A pH meter's face has seven small keys, 35,000 a year, each pressed with up to 5 N and wiped with water or 70% ethanol. Seen from the face at the key's centre (x along the key, z out), the key moves 0.8 mm inward in a hole of 19.5 x 9.5 mm with 3.75 mm corners. It rides on a closed silicone boot whose top, 15.8 x 5.8 mm at z 0.5, slopes out at 45° to z -0.8, where a fixed rubber shoulder fills the hole's edge; the boot has two blind holes, 1.8 mm across and 3.2 mm deep, at x ±5.5, directly above its two electrical contacts.

The key gives the finger a hard face on a soft boot that already does the sealing and springing. It is a small ABS moulding, bonded to the boot, as 35,000 a year suit a mould.

It measures 19 x 9 mm, which leaves 0.25 mm all round in the hole. It stands 2 mm above the face, so after its 0.8 mm of travel it is still 1.2 mm proud and the finger needn't follow it into the hole. The top edge is rounded to 0.8 mm.

A pocket 0.5 mm deep fits over the boot's top and leaves 1.5 mm of roof. The rim round the pocket ends at face level, so it meets the rubber shoulder at the end of travel.

Two 2 mm studs, 3 mm long, push into the 1.8 mm holes. They centre the key while the adhesive sets, and carry the press straight down to the contacts, so that a press near one end still closes the contact there.

The model, in build123d:

```python
"""Key."""

from build123d import *

KEY = (19, 9, 3.5)
KEY_PROUD = 2
KEY_ROOF = 0.5
STUD = (2, 3)
KEY_PILLS = [(-5.5, 0), (5.5, 0)]
CUT = Mode.SUBTRACT


def prism(plan, z0, z1, spots=((0, 0),), taper=0, mode=Mode.ADD):
    """A sketch at z0, extruded to z1, narrowed by the draft angle and copied to each spot."""
    with BuildPart() as block:
        extrude(plan, z1 - z0)
        if taper:
            draft([face for face in block.faces() if abs(face.normal_at().Z) < 0.5], Plane.XY, taper if z1 > z0 else -taper)
    with Locations(*[(x, y, z0) for x, y in spots]):
        add(block.part, mode=mode)


def disc(d, z0, z1, *args, **more):
    """Round bosses or holes."""
    with BuildSketch() as plan:
        Circle(d / 2)
    prism(plan.sketch, z0, z1, *args, **more)


def slab(size, corner, z0, z1, *args, **more):
    """Blocks or pockets, with round corners if a radius is given."""
    with BuildSketch() as plan:
        RectangleRounded(*size[:2], corner) if corner else Rectangle(*size[:2])
    prism(plan.sketch, z0, z1, *args, **more)


def grown(size, by):
    return size[0] + 2 * by, size[1] + 2 * by


size = KEY
pills = KEY_PILLS

with BuildPart() as key:
    slab(size, size[2], 0, KEY_PROUD, taper=1)
    fillet(key.edges().group_by(Axis.Z)[-1], 0.8)
    slab(grown(size, -0.8), size[2] - 0.8, 0, KEY_ROOF, taper=30, mode=CUT)  # fits over the boot's top and is bonded to it
    disc(STUD[0], KEY_ROOF, KEY_ROOF - STUD[1], pills)

result = key.part
```
